When a short circuit hits, a coil pulls this plunger against a fixed core, and it drives a plastic striker that trips the breaker.

Datum: the core's face, with x along the axis away from it.

- Guide: a plastic bore, 4.7 mm at its closed end at x = 13.5 and slightly wider towards the core.
- Travel: 2.5 mm, from the closed end to the core's face.
- Striker: its head is 3.2 mm in diameter and 1 mm thick, and its shank passes out through the core. A return spring, 3.2 mm outside, presses on the head with 0.95 N at rest and must push the plunger back too.
- Yoke: the iron path re-enters round the bore at x = 10 to 11.

Pull-in is meant to be about 630 ampere-turns. Knocks on the panel mustn't trip it. -5 to +40 °C, no lubricant. 2,000,000 a year.

Pull depends on iron filling the bore, so the plunger is a solid steel slug, 4.5 mm in diameter, with 0.1 mm of play all round at the tight end of the guide.

It is 11 mm long, which leaves the 2.5 mm stroke. Pulled in, its back end is level with the yoke's outer face at x = 11. A shorter slug would draw out of the yoke as it closed and lose pull.

The front has a recess 3.4 mm wide and 1 mm deep. The striker's head lies in it flush, so the return spring holds the head in place and pushes the plunger back through it. No joint is needed, and the ring round the recess lands on the core.

The slug weighs 165 mm3 × 7.85 mg = 1.3 g, so 0.95 N holds it against a knock of about 70 times its own weight.

C10C is soft low-carbon steel: it magnetises easily and cold heads well, recess included. Nickel, 3 µm, protects it in the dry guide.

The model, in OpenSCAD:

```openscad
// Plunger. z runs along the brief's x, from the recessed front: z = 0 lies at x = 2.5 at rest and at x = 0 pulled in.

$fn = 96;

PLAY = 0.2;
PLUNGER_D = 4.5;
PLUNGER_L = 11;
STRIKER_HEAD_D = 3.2;
STRIKER_HEAD = 1;

module plunger_profile() {
    bore = (STRIKER_HEAD_D + PLAY) / 2;
    r = PLUNGER_D / 2;
    polygon([
        [0, STRIKER_HEAD],
        [bore, STRIKER_HEAD],
        [bore, 0],
        [r, 0],
        [r, PLUNGER_L - 0.4],
        [r - 0.4, PLUNGER_L],
        [0, PLUNGER_L]
    ]);
}

rotate_extrude()
    plunger_profile();
```
